- Front half of a humanoid robot's chest cover; no screw may show from the front.
- Datum: where the neck's axis crosses the shoulders' axis; x across, y back, z up.
- It meets the rear half at y = 0.
- A frame plate has its front face at y = −52. It is 258 mm wide at the shoulders, narrows to 124 at z = −260, and can be reached through from behind.
- A box on the plate, within x = ±41 round z = −99, reaches y = −65.
- Shoulder drums, 60 mm across, come out at both sides on the axis. Neck and leads need a 90 mm circle on top.
- The waist's cover, 146 mm wide, ends at z = −299; the chest turns ±90° over it.
- A board of 256 × 16 × 1.6 mm with eight microphones, 35 mm apart at z = −42, must hear forward.
- 50 a year, painted.

A curved shell with many bosses inside, 50 times a year: printed PA12, painted. It is 292 mm wide, about 340 high and reaches y = −103, with 2.5 mm walls.

Four bosses, 10 mm across, run back to the frame plate. Tapping screws come through the plate from behind, so the front stays plain.

The microphone board is flat and the breast is curved, so the board sits at y = −74 on printed pillars. Each microphone has its own 4 mm duct in a 7 mm tube to the front, and so hears through its own hole and not the hollow chest. Four small screws hold the board.

Half-round cut-outs of 62 mm clear the drums by 1 mm, and a 96 mm opening clears the neck. A scooped collar leads down from it. The lower edge is level at z = −274, 25 mm above the waist's cover, and still hides the frame plate, which ends 14 mm higher. The seam to the rear half is 0.4 mm.

An arch there, 17 mm above the cover in the middle and 6 at the sides, would be a hazard: when the chest turns, the gap over one spot of the waist's cover would close from 17 mm to 6, and could crush a finger. Under a level edge the gap stays at 25 mm, the least that ISO 13854 allows for a finger. The rear half's lower edge must be level at the same height, which is asked of its designer.

The model, in CadQuery:

```python
"""Chest shell front, drawn in place on the robot: z = 0 is the floor, and the brief's datum lies at z = 1349."""

import math
import cadquery as cq

SHOULDER_Z = 1349


def lobes(plane, *circles):
    """The outline of a band laid anticlockwise round circles (u, v, radius); it leaves one of negative radius outside, and turns sharply at one of radius 0."""
    runs = []
    for (u0, v0, r0), (u1, v1, r1) in zip(circles, circles[1:] + circles[:1]):
        angle = math.atan2(v1 - v0, u1 - u0) - math.acos((r0 - r1) / math.hypot(u1 - u0, v1 - v0))
        c, s = math.cos(angle), math.sin(angle)
        runs.append(((u0 + c * r0, v0 + s * r0), (u1 + c * r1, v1 + s * r1)))
    band = plane.moveTo(*runs[0][0])
    for (_, end), (start, _) in zip(runs, runs[1:] + runs[:1]):
        band = band.lineTo(*end)
        if math.dist(end, start) > 1e-6:
            band = band.tangentArcPoint(start, relative=False)
    return band.close()


def rods(d, spots, back, front):
    """Cylinders along Y at spots (x, z), from back to front."""
    return cq.Workplane("XZ", origin=(0, back, 0)).pushPoints(spots).circle(d / 2).extrude(back - front)


WALL, SEAM = 2.5, 0.4  # of the printed covers; the gap between two halves
CHEST_ROWS = [(1056, -72, 72, -50, 50, 4), (1062, -78, 78, -57, 57, 4), (1090, -95, 95, -67, 66, 4), (1141, -117, 117, -83, 78, 3.8), (1198, -133, 133, -96, 87, 3.7), (1255, -143, 143, -103, 93, 3.7),
              (1312, -146, 146, -103, 94, 3.7), (1362, -146, 146, -96, 89, 3.8), (1390, -144, 144, -86, 82, 3.9), (1403, -135, 135, -75, 73, 3.8), (1410, -121, 121, -65, 64, 3.7), (1415, -103, 103, -53, 53, 3.6), (1418, -84, 84, -40, 41, 3.5)]


def section(z, x0, x1, y0, y1, fullness):
    """One closed, smooth outline across Z."""
    points = []
    for k in range(24):
        c, s = math.cos(math.radians(15 * k + 7.5)), math.sin(math.radians(15 * k + 7.5))
        c, s = (math.copysign(abs(v) ** (2 / fullness) ** 0.35, v) for v in (c, s))
        reach = (abs(c) ** fullness + abs(s) ** fullness) ** (-1 / fullness)
        points.append(cq.Vector((x0 + x1 + (x1 - x0) * c * reach) / 2, (y0 + y1 + (y1 - y0) * s * reach) / 2, z))
    return cq.Wire.assembleEdges([cq.Edge.makeSpline(points, periodic=True, parameters=list(range(len(points) + 1)))])


def even(rows, count):
    """Rows at even steps, on curves that pass through the given ones and never overshoot them."""
    steps = [math.hypot(b[0] - a[0], max(abs(v - u) for u, v in zip(a[1:5], b[1:5]))) for a, b in zip(rows, rows[1:])]
    rates = [[(v - u) / h for u, v in zip(a, b)] for a, b, h in zip(rows, rows[1:], steps)]
    slopes = [rates[0], *([2 * p * q / (p + q) if p * q > 0 else 0 for p, q in zip(a, b)] for a, b in zip(rates, rates[1:])), rates[-1]]
    out = []
    for i in range(count):
        s, k = i * sum(steps) / (count - 1), 0
        while k < len(steps) - 1 and s > steps[k]:
            s, k = s - steps[k], k + 1
        t, h = s / steps[k], steps[k]
        out.append([(1 + 2 * t) * (1 - t) ** 2 * a + t * (1 - t) ** 2 * h * p + t * t * (3 - 2 * t) * b + t * t * (t - 1) * h * q for a, b, p, q in zip(rows[k], rows[k + 1], slopes[k], slopes[k + 1])])
    return out


def sculpt(rows, wall=0):
    """A smooth solid through rows; with a wall, the room inside it, which runs out at the bottom."""
    count = min(2 * len(rows) + 2, 22)
    if wall:
        low, high = rows[0][0] - 1, rows[-1][0] - wall
        fine, rows = even(rows, 120), []
        for row in fine:
            near = [r for r in fine if abs(r[0] - row[0]) < wall]
            sides = [(max if way > 0 else min)(r[i] + way * math.sqrt(wall**2 - (r[0] - row[0]) ** 2) for r in near) for i, way in ((1, 1), (2, -1), (3, 1), (4, -1))]
            if low <= row[0] <= high and min(sides[1] - sides[0], sides[3] - sides[2]) > 4:
                rows.append([row[0], *sides, row[5]])
        rows[0][0] = low
    return cq.Workplane(obj=cq.Solid.makeLoft([section(*row) for row in even(rows, count)]))


def collar(wall=0):
    """The scoop round the neck: a U seen from the front, whose sides blend into the shoulders and whose floor rolls off over the breast."""
    front = lobes(
        cq.Workplane("XZ", origin=(0, 120, 0)),
        (0, 1462, 98 + wall), (99, 1393, wall - 21), (150, 1428 - wall, 0), (0, 1600, 0), (-150, 1428 - wall, 0), (-99, 1393, wall - 21),
    ).extrude(240)
    side = (
        cq.Workplane("YZ", origin=(-150, 0, 0))
        .polyline([(-108 + wall, 1340), (-77 + wall, 1401 - wall), (110, 1404 - wall), (110, 1500), (-108 + wall, 1500)])
        .close()
        .extrude(300)
        .edges(cq.selectors.NearestToPointSelector((0, -77 + wall, 1401 - wall)))
        .fillet(52 - wall)
    )
    return front.intersect(side)


BOARD_T = 1.6
SPACER_D = 60
FRAME_Y = 48
FRAME_T = 4
CHEST_FRONT_SCREWS = [(side * x, z) for side in (1, -1) for x, z in ((66, 1150), (104, 1275))]
SCREW_Y = -FRAME_Y - FRAME_T  # where the frame bears on the pillars
MIC_PITCH = 35
MIC_Z = 1307
MIC_Y = -74
MIC_HOLES = [(x * MIC_PITCH, MIC_Z) for x in (-3, -1, 1, 3)]
MIC_PORTS = [((k - 3.5) * MIC_PITCH, MIC_Z) for k in range(8)]

# the room inside, less the pillars for the screws and the microphones
room = (
    sculpt(CHEST_ROWS, WALL)
    .cut(collar(WALL + 0.5))
    .cut(rods(10, CHEST_FRONT_SCREWS, SCREW_Y, -118))
    .cut(rods(7, MIC_HOLES + MIC_PORTS, MIC_Y, -114))
)

# a level edge, 25 above the waist's cover: no gap closes on a finger as the chest turns
front_half = cq.Workplane("XY").box(400, 200 - SEAM / 2, 425, centered=(True, False, False)).translate((0, -200, 1075))

shoulders = (
    cq.Workplane("YZ", origin=(125, 0, SHOULDER_Z))
    .circle((SPACER_D + 2) / 2)
    .extrude(35)
    .mirror("YZ", union=True)
)
neck = cq.Workplane("XY", origin=(0, 0, 1385)).circle(96 / 2).extrude(45)

shell = (
    sculpt(CHEST_ROWS)
    .cut(collar())
    .cut(room)
    .intersect(front_half)
    .cut(shoulders)
    .cut(neck)
    .cut(rods(2.35, CHEST_FRONT_SCREWS, SCREW_Y + 1, -FRAME_Y - 13 - 1))  # pilot holes for tapping screws 2.9x13
    .cut(rods(1.8, MIC_HOLES, MIC_Y + 1, MIC_Y + BOARD_T - 6.5 - 1))  # and 2.2x6.5
    .cut(rods(4, MIC_PORTS, MIC_Y + 1, -114))
)

result = shell
```
